This sleeve couples a motor's output gear to a drive shaft, and lets go when the operator selects hand working. Heights are from the gear hub's end face.

The gear has two opposite dogs, each 45 degrees wide, between diameters 20 and 26, 3 high. They need 90 degrees of free turn, because springs throw the shaft ahead of the motor. The shaft is 22 across with two flats 19 apart, which run from 3.2 to 20.5. A spring, 31 outside and 28 inside, presses the sleeve down with 6 to 9 N. To release it, a fork's ramps slide in from one side, 17.5 to 20 off the axis, and lift it 4 mm, 4.5 at most.

Room: a 45 mm hole in a circuit board from 5.9 to 7.5, and above 8.5 a cup 33.6 inside. A stalled motor gives 32 N m. 8,000 a year.

A shaped bore, blind pockets and a stepped outside would be slow to cut, but a press forms them in one stroke: sintered steel, then hardened for the dogs' blows.

Each pocket spans 45 + 90 = 135 degrees and reaches 27.6 across, clear of the dogs. It is 3.5 deep, so its rounded floor never touches them. At stall each dog takes 32/(2 x 0.0117) = 1,370 N on 2.7 x 3 mm, about 170 MPa.

The bore is 22.1 with flats 19.1 apart, an easy slide on the shaft. The sleeve is 16 high: lifted 4.5, it ends at 20.5, just where the flats do.

The flange is 42 across, for the ramps to push on and still pass the board. Its lower edge is bevelled so that they lift it near the middle, where it tilts least. A 32 mm shoulder seats the spring and enters the cup; the 26.6 hub centres the spring.

CAD program (build123d, mm):

```python
"""Clutch sleeve."""

import math
from build123d import *

QUENCH_ROOT = 0.5
SQUARE = 10
DRIVE_HEAD = 22
DRIVE_FLATS = 19
GEAR_HUB = 26
DOG_HIGH = 3
DOG_ANGLE = 45
DOG_PLAY = 90
CLUTCH_SEAT = 6.5
SLEEVE_STEPS, SLEEVE_PLAY = ((42, 3.5), (32, CLUTCH_SEAT), (26.6, 16)), 0.1  # flange, spring seat and hub: diameter and height
SLEEVE_BEVEL, SLEEVE_LAND = (2.2, 1.8), 0.3  # lets the fork's ramps lift it near its middle


def polar(radius, angle, centre=(0, 0)):
    return (centre[0] + radius * math.cos(math.radians(angle)), centre[1] + radius * math.sin(math.radians(angle)))


def row(count, pitch):
    return [(k - (count - 1) / 2) * pitch for k in range(count)]


CUT = Mode.SUBTRACT


def rise(sketch, start, end, draft=0, mode=Mode.ADD, plane=Plane.XY, blend=0):
    solid = extrude(sketch, abs(end - start), dir=(0, 0, 1), mode=Mode.PRIVATE)
    if draft:
        solid = solid.solid().draft(solid.faces().filter_by(Plane.XY, reverse=True), Plane.XY, draft)
    if blend:
        solid = solid.solid().fillet(blend, solid.edges().group_by(Axis.Z)[-1])
    add(plane.offset(start).location * (solid if end > start else solid.mirror(Plane.XY)), mode=mode)


def outline(corners, radius=0):
    """A polygon; a third number on a corner is its own radius."""
    with BuildSketch() as sketch:
        with BuildLine():
            Polyline([corner[:2] for corner in corners], close=True)
        make_face()
        for x, y, *own in corners:
            if size := own[0] if own else radius:
                fillet(sketch.vertices().sort_by_distance((x, y, 0))[0], size)
    return sketch.sketch


def turned(profile, mode=Mode.ADD):
    """Revolves corners of radius and height about z."""
    revolve(Plane.XZ * outline(profile), Axis.Z, mode=mode)


def two_flats(diameter, across, radius=0):
    with BuildSketch() as sketch:
        Circle(diameter / 2)
        Rectangle(2 * diameter, across, mode=Mode.INTERSECT)
        if radius:
            fillet([corner for corner in sketch.vertices() if abs(corner.Y) > across / 4], radius)
    return sketch.sketch


def dogs(inner, outer, angle, radius=0):
    """Two ring sectors, left and right of the axis."""
    with BuildSketch() as sketch:
        for middle in (0, 180):
            Polygon((0, 0), *(polar(outer, middle + a) for a in row(3, angle / 2)), align=None)
        Circle(outer / 2, mode=Mode.INTERSECT)
        Circle(inner / 2, mode=CUT)
        if radius:
            fillet(sketch.vertices().sort_by_distance((0, 0, 0))[-4:], radius)
    return sketch.sketch


def dog_pockets():
    """Wider than the dogs, so that the springs can throw the shaft ahead of the motor without a blow to the gears."""
    return dogs(SQUARE, GEAR_HUB + 1.6, DOG_ANGLE + DOG_PLAY, 0.8)


def sleeve_bore():
    return two_flats(DRIVE_HEAD + SLEEVE_PLAY, DRIVE_FLATS + SLEEVE_PLAY, 0.5)


(flange, low), (seat, middle), (hub, top) = ((diameter / 2, z) for diameter, z in SLEEVE_STEPS)
rim, (wide, high) = flange - SLEEVE_LAND, SLEEVE_BEVEL
with BuildPart() as sleeve:
    turned([(0, 0), (rim - wide, 0), (rim, high), (flange, high), (flange, low), (seat, low, QUENCH_ROOT), (seat, middle), (hub, middle, QUENCH_ROOT), (hub, top), (0, top)])
    rise(sleeve_bore(), 0, top, mode=CUT)
    for pocket in dog_pockets().faces():
        rise(pocket, 0, DOG_HIGH + QUENCH_ROOT, mode=CUT, blend=QUENCH_ROOT)

result = sleeve.part
```
